One piece at each end of a toy dog's drive shaft has to carry a front leg round a circle of 2.2 mm radius and, exactly opposite, move a rod by 1.25 mm each way. Sizes run outward from the dog's middle, along the shaft.

- Shaft: 2.5 across, with a flat 0.75 from its axis on the leg's side, from 11.35 to its end at 15.5. A bearing ends at 11.3.
- Rod: 1 thick, at 12.9 to 13.9, with a 6.6 mm eye.
- Body wall: 17 to 18.8, with an arched opening 8.8 wide: round above the shaft's axis, with straight sides down to a flat edge 5.1 below it.
- Leg: a 4.2 mm eye from 19.2 to 21.7, kept on by a 2 × 6 screw with a 5.2 flange. It must stay off the body wall.

The drive gives up to 40 mN m. A child's pull on the paw puts up to 300 N across the leg's pin. The joints run dry. 400,000 a year.

Leg and rod need bearings in line, so I stack them in one acetal moulding, which runs dry against both.

Innermost is an eccentric, 6.4 across and set off by 1.25, for the rod. The shaft's flat faces its thin side and leaves 1.2 of wall there, where a round bore would leave 0.7. The bore grips the shaft by 0.08, though acetal relaxes.

Next comes a disc of 8.5 that fills the body's opening to within about 0.2 above, in front and behind. When a leg is forced up, forward or back, the disc bears on the opening and spares the shaft. Below, the gap is 0.9, so a leg that is pulled down loads the shaft before the disc can bear.

A shoulder carries on to 19.05 and keeps the leg off the wall. The leg's pin is 4 across and 2.8 long, which leaves 0.3 of end play. The 300 N bend it to 300 × 1.4/6.1 = 69 MPa, about acetal's yield, so the screw runs on past its root to stiffen it. The grip and the pin both need a test, and so does the shaft with the leg pulled down.

The part in CadQuery (millimetres):

```python
"""Crank. z is the distance from the dog's middle; the pin lies on +y, the eccentric for the rod opposite.
The shoulder keeps the leg off the flank, and the screw runs on past the pin's root."""

import math
import cadquery as cq

DRAFT = 0.7
LEAD_IN = 0.3
PILOT_D = 1.6
SHOULDER_OPENING_D = 8.8
LEG_Y = 22.2
THIGH_FACE = 3
SHOULDER_PAD = 0.5
END_PLAY = 0.15
SHAFT_D = 2.5
SHAFT_LONG = 31
SHAFT_FLAT = 0.75
SPIGOT_Y = 11.3
THROW, CRANK_PIN_D, CRANK_SHOULDER_D, ECCENTRIC, ECCENTRIC_D = 2.2, 4, 6.6, 1.25, 6.4
CRANK_PRESS = 0.08  # the bore is so much under the shaft, and holds the crank on when a paw is pushed inward
CRANK_DISC_D = SHOULDER_OPENING_D - 0.3  # when a leg is forced up, forward or back, the disc bears on the opening and spares the shaft
CRANK_Y = (SPIGOT_Y + 0.1, 14.5, 17.9, LEG_Y - THIGH_FACE - END_PLAY, LEG_Y - SHOULDER_PAD + END_PLAY)  # eccentric, disc, shoulder, pin, end


def tan(degrees):
    return math.tan(math.radians(degrees))


def post(a, b, d):
    """A round post, d across at a, that grows by its draft toward b."""
    way = cq.Vector(*b) - cq.Vector(*a)
    cone = cq.Solid.makeCone(d / 2, d / 2 + way.Length * tan(DRAFT), way.Length, cq.Vector(*a), way)
    return cq.Workplane(obj=cone)


eccentric, disc, shoulder, pin, end = CRANK_Y

bore_r = (SHAFT_D - CRANK_PRESS) / 2
flat_y = SHAFT_FLAT - CRANK_PRESS / 2
flat_x = math.sqrt(bore_r**2 - flat_y**2)
bore = (
    cq.Workplane("XY", origin=(0, 0, eccentric))
    .moveTo(-flat_x, flat_y)
    .threePointArc((0, -bore_r), (flat_x, flat_y))
    .close()
    .extrude(SHAFT_LONG / 2 - eccentric)
)

eccentric_stud = (
    cq.Workplane("XY", origin=(0, -ECCENTRIC, eccentric))
    .circle(ECCENTRIC_D / 2)
    .extrude(disc - eccentric)
    .faces("<Z").edges().chamfer(LEAD_IN)
)
shoulder_pad = (
    cq.Workplane("XY", origin=(0, 0, shoulder))
    .circle(CRANK_DISC_D / 2 - 0.1)
    .extrude(pin - shoulder)
    .intersect(
        cq.Workplane("XY", origin=(0, THROW, shoulder))
        .circle(CRANK_SHOULDER_D / 2)
        .extrude(pin - shoulder)
    )
)
crank_pin = (
    post((0, THROW, end), (0, THROW, pin), CRANK_PIN_D - 0.06)
    .faces(">Z").edges().chamfer(LEAD_IN)
)

crank = (
    eccentric_stud
    .union(post((0, 0, shoulder), (0, 0, disc), CRANK_DISC_D - 0.08))
    .union(shoulder_pad)
    .union(crank_pin)
    .cut(bore)
)
crank = (
    crank.faces("<Z")
    .edges(cq.selectors.BoxSelector(
        (-SHAFT_D, -SHAFT_D / 2, eccentric - 0.1),
        (SHAFT_D, SHAFT_D / 2, eccentric + 0.1),
        boundingbox=True,
    ))
    .chamfer(LEAD_IN)
)
pilot = cq.Workplane("XY", origin=(0, THROW, end)).circle(PILOT_D / 2).extrude(-6.5)

result = crank.cut(pilot)
```
